- Three of these posts tie two flat stainless rings together into the cage of a live breaker contact.
- The rings' inner faces stand 36 mm apart. Each ring is 1.5 mm thick and has a 2.7 mm hole on the post's axis.
- Measured from that axis, moving copper fingers come within 3.6 mm on one side, and spring coils within 3.5 mm on another.
- Beyond each ring's outer face there is 1.4 mm of free height.
- Load: up to 250 N along the axis when the contact is fitted, shared by the three posts, in either direction.
- The joint must never work loose, as nobody can reach it in service. Exposed edges must be rounded, because the cage stands at 12 kV.
- A strong alternating field surrounds the post.
- Needed: 90,000 a year.

A screw could work loose and its head would hardly fit in 1.4 mm, so the post is riveted at both ends. That calls for a soft, non-magnetic bar: annealed stainless 304, turned.

The shank is 6 mm in diameter, which leaves 0.5 mm to the coils and 0.6 mm to the fingers. It is 36 mm long, and its two shoulders set the distance between the rings.

Each spigot is turned to 2.5 mm so that it drops into the 2.7 mm hole, and is about 4.3 mm long. Riveting swells it to fill the hole and upsets the rest into a head 4 mm across and 1 mm high, inside the free height. The shape here is the riveted one. A post's share of the load is 83 N, only 15 MPa in the 5.7 mm² of the filled hole. Rims are rounded by 0.3 mm.

CAD program (CadQuery, mm):

```python
"""Spacer post. z = 0 is the lower shoulder. Riveting swells each spigot into its hole and upsets the rest to a head."""

import cadquery as cq

EDGE_R = 0.3  # tumbled edges
RING_T = 1.5
RING_GAP = 36
POST_D = 6
SPIGOT_D, POST_HOLE, HEAD_D, HEAD_H = 2.5, 2.7, 4, 1  # riveted ends
riveted = True

shank_d, end_d = (POST_HOLE, HEAD_D) if riveted else (SPIGOT_D, SPIGOT_D)
end_h = (HEAD_H * HEAD_D ** 2 + RING_T * (POST_HOLE ** 2 - shank_d ** 2)) / end_d ** 2

shank = cq.Workplane("XY", origin=(0, 0, -RING_T)).circle(shank_d / 2).extrude(RING_GAP + 2 * RING_T)
lower_end = cq.Workplane("XY", origin=(0, 0, -RING_T - end_h)).circle(end_d / 2).extrude(end_h)
upper_end = cq.Workplane("XY", origin=(0, 0, RING_GAP + RING_T)).circle(end_d / 2).extrude(end_h)

post = (
    cq.Workplane("XY")
    .circle(POST_D / 2)
    .extrude(RING_GAP)
    .edges("%CIRCLE")
    .fillet(EDGE_R)
    .union(shank)
    .union(lower_end)
    .union(upper_end)
    .faces("<Z or >Z")
    .edges()
    .fillet(EDGE_R)
)

result = post
```
